- Keeps two ball bearings apart in the base of a rotating inspection camera.
- Bearings: 25 x 37 x 7, in one 37 mm bore of the aluminium base. Their rear faces are 30 mm apart.
- A 25 mm spindle turns inside at 6 rpm; the inner rings turn with it.
- If the camera runs into a wall, up to 1,500 N passes from the front bearing's outer ring to the rear one's.
- Dry gas, closed room.
- 100 cameras a year.

With 30 mm between the rear faces and bearings 7 mm wide, the gap is 23 mm, and the spacer is turned to that length. Both ends are faced parallel, as any error would tilt the outer rings.

It may touch only those outer rings. The outside is 36.8 mm, which slides into the 37 mm bore, and the inside is 33 mm, well clear of the turning inner rings. With the edges broken, a ring from 33.8 to 36 mm carries the load: 121 mm², or 12 MPa at 1,500 N. Aluminium is ample for that, and it grows with heat as an aluminium base does. Tube stock saves most of the boring.

CAD program (build123d, mm):

```python
"""Spindle spacer."""

from collections import namedtuple
from build123d import *

EDGE = 0.4  # chamfer on the inner and outer edges of both ends
Bearing = namedtuple("Bearing", "name bore outside width")
SPINDLE_BEARING = Bearing("6805", 25, 37, 7)
SPINDLE_BEARING_Z = (32, 62)


def outline(*corners):
    """A polygon; a third number rounds that corner."""
    with BuildSketch() as flat:
        Polygon(*[c[:2] for c in corners], align=None)
        for x, y, *radius in corners:
            if radius:
                fillet(flat.vertices().sort_by_distance((x, y, 0))[0], radius[0])
    return flat.sketch


def section(*corners):
    """Half a section through a round piece, as (radius, z)."""
    return Plane.XZ * outline(*corners)


def steps(start, *lands, hollow=False):
    """(radius, z) along a stepped shaft or bore, from lands (diameter, end). Outside corners get a lead-in, except at circlip grooves."""
    points, way = [], -1 if hollow else 1
    ends = [start, *[end for _, end in lands]]
    for k, (d, end) in enumerate(lands):
        lead = []
        for n in (k - 1, k + 1):
            inner = 0 <= n < len(lands)
            rise = way * (d - lands[n][0]) / 2 if inner else 9
            groove = 0 < n < len(lands) - 1 and ends[n + 1] - ends[n] < 2 and way * (lands[2 * n - k][0] - lands[n][0]) > 0
            lead.append(EDGE if rise >= 0.9 and not groove and end - ends[k] > 3 * EDGE else 0)
        points += [(d / 2 - way * lead[0], ends[k])] * bool(lead[0]) + [(d / 2, ends[k] + lead[0]), (d / 2, end - lead[1])] + [(d / 2 - way * lead[1], end)] * bool(lead[1])
    return points


def bore(start, *lands):
    return steps(start, *lands, hollow=True)


Turned = namedtuple("Turned", "outside inside", defaults=[()])


def turned(profile):
    inside = profile.inside or [(0, profile.outside[0][1]), (0, profile.outside[-1][1])]
    return section(*profile.outside, *reversed(inside))


def spacer(bearing, ends):
    length = ends[1] - ends[0] - bearing.width
    return Turned(steps(0, (bearing.outside - 0.2, length)), bore(0, (bearing.outside - 4, length)))


SPINDLE_SPACER = spacer(SPINDLE_BEARING, SPINDLE_BEARING_Z)
profile = SPINDLE_SPACER

with BuildPart() as piece:
    revolve(turned(profile), Axis.Z)

result = piece.part
```
